A worm in a robot finger's drive turns at up to 270 rpm, and when the finger grips it pushes 525 N along its axis onto this bearing. The bearing also guides the worm's shaft, which has a ground journal of 3.455 mm. Datum: the face of the housing wall on the worm's side. The wall is cast aluminium, 4.6 mm thick, with a reamed bore of 4.48 mm, and a gear turns close behind it. On the worm's side the pocket is at least 7.3 mm wide, and a hardened washer, 6 mm outside and 3.06 mm inside, rotates 0.5 mm from the wall. Grease is put in once for life. The hand works indoors, and we need 12,000 bearings a year.

One flanged bush can do both jobs: the sleeve guides the shaft and the flange takes the thrust. Phosphor bronze runs well against hardened steel in grease, and the round shape is turned from bar.

The sleeve is 4.5 mm outside, 0.02 mm tight in the wall, and bored 3.5 mm, which gives the journal 0.045 mm of play before pressing. It is 4.5 mm long under the flange and so ends 0.1 mm inside the wall, clear of the gear.

The flange is 0.5 mm thick and 6 mm across, the same as the washer, so it supports the washer out to its rim. Less the bore and the groove, 17 mm² remain: 525 / 17 = 31 MPa. A groove 0.15 mm deep runs across the flange and brings grease to the face. The thrust presses the flange against the wall, so the press fit does not have to hold it.

The model, in CadQuery:

```python
"""Worm bearing. The worm's washer turns on its grooved flange: 31 MPa at a finger's rated grip"""

import cadquery as cq

BUSH_LEAD = 0.1
THRUST_D = 6
BEARING_D = 4.5
BEARING_FLANGE = 0.5
GREASE_GROOVE = (0.8, 0.15)
LOWER_BEARING = (3.5, 5)


def flanged_bush(bore, d, flange_d, flange_t, length):
    """Its flange's seat lies on z = 0."""
    return (
        cq.Workplane("XY")
        .circle(flange_d / 2)
        .extrude(-flange_t)
        .union(cq.Workplane("XY").circle(d / 2).extrude(length - flange_t))
        .faces(">Z")
        .edges()
        .chamfer(BUSH_LEAD)
        .faces(">Z")
        .workplane()
        .hole(bore)
    )


size = LOWER_BEARING

(bore, length), (cutter, depth) = size, GREASE_GROOVE
groove = (
    cq.Workplane("YZ")
    .center(0, depth - BEARING_FLANGE - cutter / 2)
    .circle(cutter / 2)
    .extrude(THRUST_D, both=True)
)
bearing = flanged_bush(bore, BEARING_D, THRUST_D, BEARING_FLANGE, length).cut(groove)

result = bearing
```
